One side of a robot's wrist hangs in a ball bearing, and a fast 8 mm shaft runs through the pivot's centre to drive the tool. Design the pivot. Along its axis, from the wrist's middle: the wrist body has a Ø36 bore, its face at 40 mm, and six M3 threads on Ø43; the forearm's 50 × 65 × 7 bearing sits from 42 to 49 mm; a belt passes from 55.5 mm outward. The 8 mm shaft runs in two 8 × 19 × 6 bearings that are tight on it, at 33 to 39 and 46 to 52 mm. The roll drive's 50 N m peak, shared over 80 mm between the wrist's two bearings, loads the pivot with 620 N. 1,500 are needed a year.

Everything here has to be concentric, so one turned piece carries all the diameters. I use quenched and tempered 42CrMo4, because the six screw holes leave only 25 − 21.5 − 1.7 = 1.8 mm of wall to the Ø50 journal.

A Ø36 spigot enters the wrist and takes the 620 N, so the M3 screws only clamp. The journal follows, and then a Ø54 flange that backs the bearing's inner ring. The piece ends at 52 mm, which leaves 3.5 mm under the belt for low screw heads.

Inside, a seat of 19.01 mm is bored from each end. The small bearings are tight on their shaft, so their outer rings must slide. Each seat is 6 mm deep and ends at a shoulder, where a Ø16 bore leaves the shaft free. The screw holes are drilled in a jig.

The model, in build123d:

```python
"""Trunnion."""

import math
from collections import namedtuple
from build123d import *

Holes = namedtuple("Holes", "face level places d depth kind pitch", defaults=["clear", None])
Seat = namedtuple("Seat", "face level centre d depth cored", defaults=[0])
Bearing = namedtuple("Bearing", "bore outside width")
WAY = {"+X": (1, 0, 0), "-X": (-1, 0, 0), "+Y": (0, 1, 0), "-Y": (0, -1, 0), "+Z": (0, 0, 1), "-Z": (0, 0, -1)}


def spot(axis, level, place=(0, 0)):
    u, v = place[:2]
    return {"X": (level, u, v), "Y": (u, level, v), "Z": (u, v, level)}[axis[-1]]


def stand(face, level, place=(0, 0), spin=0):
    """A place on a face, with z pointing out of it."""
    plane = Plane(spot(face, level, place), x_dir=(0, 1, 0) if face[1] == "X" else (1, 0, 0), z_dir=WAY[face])
    return plane.location * Rot(0, 0, spin)


def polar(radius, angle, centre=(0, 0)):
    return centre[0] + radius * math.cos(math.radians(angle)), centre[1] + radius * math.sin(math.radians(angle))


def ring(d, count, start=0, centre=(0, 0)):
    """Places on a bolt circle."""
    return [polar(d / 2, start + k * 360 / count, centre) for k in range(count)]


def sign(face):
    return 1 if face[0] == "+" else -1


PITCH = {3: 0.5, 4: 0.7, 5: 0.8, 6: 1, 8: 1.25, 10: 1.5, 12: 1.75, 16: 2}
TAP_DRILL = {3: 2.5, 4: 3.3, 5: 4.2, 6: 5, 8: 6.8, 10: 8.5, 12: 10.2}
CLEAR = {3: 3.4, 4: 4.5, 5: 5.5, 6: 6.6, 8: 9, 10: 11, 12: 13.5}
SINK = {CLEAR[3]: 6.8, CLEAR[4]: 10}  # the countersink by its hole
LEAD_IN = 0.5
FIT = 0.04
SLIP = 0.01
B6810 = Bearing(50, 65, 7)
B698 = Bearing(8, 19, 6)
CHEEK_IN = 42
CHEEK_OUT = 48
WRIST_HALF = 40
TRUNNION_D, TRUNNION_RIM, TRUNNION_END, CHEEK_FLANGE = 36, 54, 33, 4
TRUNNION_TOP, TRUNNION_BORE, TRUNNION_R = CHEEK_OUT + CHEEK_FLANGE, 16, (TRUNNION_D - FIT) / 2
TRUNNION_SEAT = B698.outside + SLIP  # the bearings are tight on the cross shaft, so their outer rings slide, each up to a shoulder
TRUNNION_OUTSIDE = [(TRUNNION_R - 0.5, TRUNNION_END), (TRUNNION_R, TRUNNION_END + 0.5), (TRUNNION_R, WRIST_HALF), (24.5, WRIST_HALF), (25, WRIST_HALF + 0.5),
                    (25, CHEEK_IN + B6810.width), (TRUNNION_RIM / 2, CHEEK_IN + B6810.width), (TRUNNION_RIM / 2, TRUNNION_TOP)]
TRUNNION_PLACES = ring(43, 6)
TRUNNION_HOLES = Holes("+Z", TRUNNION_TOP, TRUNNION_PLACES, CLEAR[3], TRUNNION_TOP - WRIST_HALF)


def sketch(outline, plane=Plane.XY):
    """A polygon whose corners are rounded where they name a radius."""
    area = sum(a[0] * b[1] - b[0] * a[1] for a, b in zip(outline, [*outline[1:], outline[0]]))
    with BuildSketch(plane) as drawn:
        Polygon(*[corner[:2] for corner in (outline if area > 0 else outline[::-1])], align=None)
        for u, v, *radius in outline:
            if any(radius):
                fillet(drawn.vertices().sort_by_distance((u, v, 0))[0], radius[0])
    return drawn.sketch


def turned(profile, axis="Z", centre=(0, 0), mode=Mode.ADD):
    place = stand("+" + axis[-1], 0, centre)
    return revolve(sketch(profile, Plane(place * Plane.XZ.location)), Axis(place.position, WAY["+" + axis[-1]]), mode=mode)


def bored(*seats):
    for seat in seats:
        way, r = sign(seat.face), seat.d / 2
        floor = seat.level - way * seat.depth
        turned([(0, seat.level), (r + LEAD_IN, seat.level), (r, seat.level - way * LEAD_IN), (r, floor), (0, floor)], seat.face, seat.centre, Mode.SUBTRACT)


def drill_depth(holes):
    """How deep the drill's full diameter goes."""
    return holes.depth + {"tap": 2.5 * PITCH.get(holes.d, 0), "ream": 1}.get(holes.kind, 0)


def drill_d(holes):
    if "tap" in holes.kind:
        return holes.d - holes.pitch if holes.pitch else TAP_DRILL[holes.d]
    return holes.d - (0.2 if holes.d < 13 else 0.5) * ("ream" in holes.kind)


def drilled(*patterns):
    for holes in patterns:
        profile = [(0, 0), (holes.d / 2, 0), (holes.d / 2, -holes.depth), (0, -holes.depth)]
        if holes.kind in ("tap", "ream"):
            r, deep = drill_d(holes) / 2, drill_depth(holes)
            profile[3:] = [(r, -holes.depth), (r, -deep), (0, -deep - 0.6 * r)]
        elif holes.kind == "ream to point":
            profile[3] = (0, -holes.depth - 0.3 * drill_d(holes))
        elif holes.kind == "sunk":
            profile[1:2] = [(SINK[holes.d] / 2, 0), (holes.d / 2, (holes.d - SINK[holes.d]) / 2)]
        hole = turned(profile, mode=Mode.PRIVATE)
        with Locations(*[stand(holes.face, holes.level, place) for place in holes.places]):
            add(hole, mode=Mode.SUBTRACT)


with BuildPart() as trunnion:
    turned([(0, TRUNNION_END), *TRUNNION_OUTSIDE, (0, TRUNNION_TOP)])
    bored(Seat("-Z", TRUNNION_END, (0, 0), TRUNNION_SEAT, B698.width), Seat("+Z", TRUNNION_TOP, (0, 0), TRUNNION_SEAT, B698.width))
    drilled(Holes("+Z", TRUNNION_TOP, [(0, 0)], TRUNNION_BORE, TRUNNION_TOP), TRUNNION_HOLES)

result = trunnion.part
```
